The front of a sheet-steel machine column has four triangular windows, arranged as a cross. Behind them is mains equipment. This part closes the windows from inside and gives them a plain white ground.

Measured from the centre of the cross, on the inside of the sheet:
- The windows reach 130 mm up, down and to each side. The bars between them are 36 mm wide.
- The sheet is flat inside for 160 mm to each side.
- Welded posts begin 170 mm below the centre.
- An equipment plate stands 25 mm behind the sheet.

It carries no load beyond a push with a finger. It meets compost dust and damp wiping from the front. 50 are needed a year.

One sheet behind all four windows is simpler than four small panes, and the bars between the windows hold it in the middle as well as at the rim.

I use 3 mm white acrylic. The colour goes right through, so it needs no paint, and it doesn't conduct if something touches it from behind. It leaves 22 mm to the equipment plate.

The panel is 276 mm square and so laps 8 mm past the windows on every side. That border and the 36 mm bars give room for foam tape, which holds it without screws in the visible front and seals out dust. It ends 32 mm above the welded posts.

It is laser-cut, with 8 mm corners, and needs no second operation.

The part in CadQuery (millimetres):

```python
"""Column panel. The origin is the machine's: the centre of the cross, on the inside of the sheet, lies at (0, 813, 1110).
z is up, and y runs into the column."""

import cadquery as cq

COLUMN_Y = 810
COLUMN_T = 3
CROSS_Z = 1110
CROSS_HALF = 130
PANEL_T = 3

half = CROSS_HALF + 8

result = (
    cq.Workplane("XZ", origin=(0, COLUMN_Y + COLUMN_T, CROSS_Z))
    .rect(2 * half, 2 * half)
    .extrude(-PANEL_T)
    .edges("|Y")
    .fillet(8)
)
```
